- Fixed pulley at a robot's shoulder. The upper arm swings round it, and its belt turns the elbow's 26-tooth pulley by twice the arm's angle, without backlash.
- Datum: top face of the mast's neck, 59.95 mm across. On a 51 mm circle it has six M4 threads and, between them, six air holes of 4.5 mm. A fan draws belt dust down through these.
- A ball bearing lies flush in the neck: 42 mm outside, inner ring up to 34 mm across. The outer ring must be held down. The arm's drive shaft, 30 mm across, turns in this bearing and runs on up through the pulley to the bridge.
- Belt: HTD 5M, 15 mm wide, from 0.5 mm below the datum to 14.5 mm above.
- The arm's drive bridge turns overhead, 11.5 mm above the datum. A ring groove in it, 70 to 91 mm across, gives room up to 15.5 mm. The arm's floor is 4.5 mm below.
- Belt pull: 580 N rated, 1,305 N peak.
- 300 a year.

Twice the elbow's 26 teeth makes 52, and so 81.6 mm over the tips. The grooves have the belt tooth's own radius and depth, which leaves no backlash.

The belt needs 15 mm of height, but the bridge passes at 11.5 mm. The middle is therefore only 11 mm thick, and the toothed rim alone stands up to 14.5 mm, into the bridge's groove. Its inside is 72 mm across, 1 mm clear of the groove's inner wall, and 2.7 mm of metal remain behind the tooth grooves.

Below, a recess 2 mm deep fits over the neck and centres the pulley. The edge of its 38 mm bore clears the bearing's inner ring and holds the outer one down.

I turn it from 6061 aluminium and mill the teeth. Under them the body is 76 mm across, less than the grooves' root, so the cutter can run out. Six M4 screws are sunk below the bridge, and six holes continue the air path.

The model, in FreeCAD:

```python
"""Shoulder pulley."""

import math
import FreeCAD as App
import Part
from FreeCAD import Vector

BELT_PITCH = 5
PITCH_LINE = 0.57  # above the pulley's tips
GROOVE_FLARE = 6  # degrees
GROOVE_TIP_R = 0.45
TOOTH_W = 3  # the grooves have the teeth's own radius and depth, and so no backlash
TOOTH_H = 2.1
SHOULDER_TEETH = 52
HEAD_NECK_D = 60
SHOULDER_PCD = 51
VENT_D = 4.5
SHOULDER_T = 11
SHOULDER_RIM = (72, 14.5)  # the toothed rim stands up into a groove of the bridge: bore, height
SHOULDER_RELIEF = (76, 1)  # under the teeth, for the shank of their cutter: diameter, height
SHOULDER_RECESS = 2
SHOULDER_BORE = 38
SHOULDER_SINK = 6
CLEARANCE = {2: 2.4, 2.5: 2.9, 3: 3.4, 4: 4.5, 5: 5.5, 6: 6.6}
COUNTERBORE = {3: 6, 4: 8, 5: 10, 6: 11}
UP = Vector(0, 0, 1)


def polar(r, angle):
    return Vector(r * math.cos(math.radians(angle)), r * math.sin(math.radians(angle)), 0)


def on_circle(pcd, angles):
    return [polar(pcd / 2, a) for a in angles]


def bolt_circle(pcd, count, start=0):
    return on_circle(pcd, [start + 360 * k / count for k in range(count)])


def disc(d, z0, z1, at=Vector(0, 0, 0)):
    return Part.makeCylinder(d / 2, z1 - z0, at + UP * z0)


def drill(z, points, d, depth):
    return [disc(d, z - depth, z, at) for at in points]


def counterbore(z, points, m, through, depth):
    return drill(z, points, CLEARANCE[m], through) + drill(z, points, COUNTERBORE[m], depth)


def tip_r(teeth):
    return teeth * BELT_PITCH / (2 * math.pi) - PITCH_LINE


def pulley_section(teeth):
    """Round-bottomed grooves with flared flanks, between teeth with rounded tips."""
    r = tip_r(teeth)
    centre = Vector(r - TOOTH_H + TOOTH_W / 2, 0, 0)
    along = polar(1, GROOVE_FLARE)  # up the flank
    across = polar(1, 90 + GROOVE_FLARE)  # from the flank into the tooth

    # the tip's rounding touches the flank and the outer circle
    offset = centre.dot(across) + TOOTH_W / 2 + GROOVE_TIP_R
    round_centre = across * offset + along * math.sqrt((r - GROOVE_TIP_R) ** 2 - offset ** 2)
    outward = round_centre * (1 / round_centre.Length)

    foot = centre + across * (TOOTH_W / 2)
    flank_end = round_centre - across * GROOVE_TIP_R
    round_mid = round_centre + (outward - across).normalize() * GROOVE_TIP_R
    tip = outward * r

    def opposite(p):
        return Vector(p.x, -p.y, 0)

    pitch = 360 / teeth
    next_tip = App.Rotation(UP, pitch).multVec(opposite(tip))
    groove = [
        Part.Arc(opposite(tip), opposite(round_mid), opposite(flank_end)).toShape(),
        Part.LineSegment(opposite(flank_end), opposite(foot)).toShape(),
        Part.Arc(opposite(foot), centre - Vector(TOOTH_W / 2, 0, 0), foot).toShape(),
        Part.LineSegment(foot, flank_end).toShape(),
        Part.Arc(flank_end, round_mid, tip).toShape(),
        Part.Arc(tip, polar(r, pitch / 2), next_tip).toShape(),
    ]
    edges = [e.rotated(Vector(0, 0, 0), UP, k * pitch) for k in range(teeth) for e in groove]
    return Part.Face(Part.Wire(edges))


SHOULDER_HOLES = bolt_circle(SHOULDER_PCD, 6)
SHOULDER_VENT_ANGLES = range(30, 360, 60)
SHOULDER_VENTS = on_circle(SHOULDER_PCD, SHOULDER_VENT_ANGLES)

teeth_z = SHOULDER_RELIEF[1] - SHOULDER_RECESS
pulley = pulley_section(SHOULDER_TEETH).translated(UP * teeth_z).extrude(UP * (SHOULDER_RIM[1] - teeth_z))
pulley = pulley.fuse(disc(SHOULDER_RELIEF[0], -SHOULDER_RECESS, 0)).removeSplitter()
pulley = pulley.cut(disc(SHOULDER_RIM[0], SHOULDER_T, SHOULDER_RIM[1]))
pulley = pulley.cut(disc(HEAD_NECK_D, -SHOULDER_RECESS, 0))
pulley = pulley.cut(disc(SHOULDER_BORE, 0, SHOULDER_T))  # its edge holds the bearing's outer ring
pulley = pulley.cut(counterbore(SHOULDER_T, SHOULDER_HOLES, 4, SHOULDER_T, SHOULDER_SINK))
pulley = pulley.cut(drill(SHOULDER_T, SHOULDER_VENTS, VENT_D, SHOULDER_T))

result = pulley.removeSplitter()
Part.show(result)
```
